Each arm of a vehicle's front bumper ends at the hull's sheet-metal nose, where it must be removable after a knock. This piece joins the two. Measure from the arm's axis.

- The arm is a 30 x 30 x 2 mm square tube, joined for good.
- The nose is 2 mm sheet, upright between folds 55 below and 82 above. Behind it are M10 threads, 42 above and 42 below.
- Two sensor leads run inside the tube and enter the nose on the axis, through a grommet whose head is 16 mm across and stands 1.5 mm proud.
- Worst load: a person on the bumper's end puts 1.44 kN on one arm, downward, 153 mm ahead of the nose.
- Rain and mud.

The yearly need is 300.

The person's weight makes 1.44 kN x 153 mm = 220 N m, which the two screws, 84 mm apart, hold as 2.6 kN each. Between screw and tube wall the plate bends over 27 mm: 71 N m. With a width of 48 mm, 8 mm plate sees 138 MPa; 6 mm would see 246, above S235's yield.

So it is a flat rectangle of 8 mm S235, 48 x 108, laser-cut and welded to the tube's end. The height gives each 11 mm screw hole 12 mm from its centre to the edge. The lower end reaches the start of the nose's fold, where the sheet is stiff, so the plate spreads the push over much more of it than the tube's end would.

A 24 mm hole in the middle lets the leads through and clears the grommet's head. It lies inside the tube's walls, away from the section that bends most. Corners are rounded by 5 mm.

CAD program (CadQuery, mm):

```python
"""Bumper foot."""

import cadquery as cq

MEMBER = 30
BUMPER_FOOT, BUMPER_BOLT = (48, 108, 8), 42
TUBE_R = 3
CLEAR = {3: 3.4, 4: 4.5, 5: 5.5, 6: 6.6, 8: 9, 10: 11, 12: 13.5, 16: 16.5}

result = (
    cq.Workplane("XY")
    .box(*BUMPER_FOOT, centered=(True, True, False))
    .edges("|Z")
    .fillet(5)
    .faces(">Z")
    .workplane(origin=(0, 0, 0))
    .hole(MEMBER - 2 * TUBE_R)
    .pushPoints([(0, -BUMPER_BOLT), (0, BUMPER_BOLT)])
    .hole(CLEAR[10])
)
```
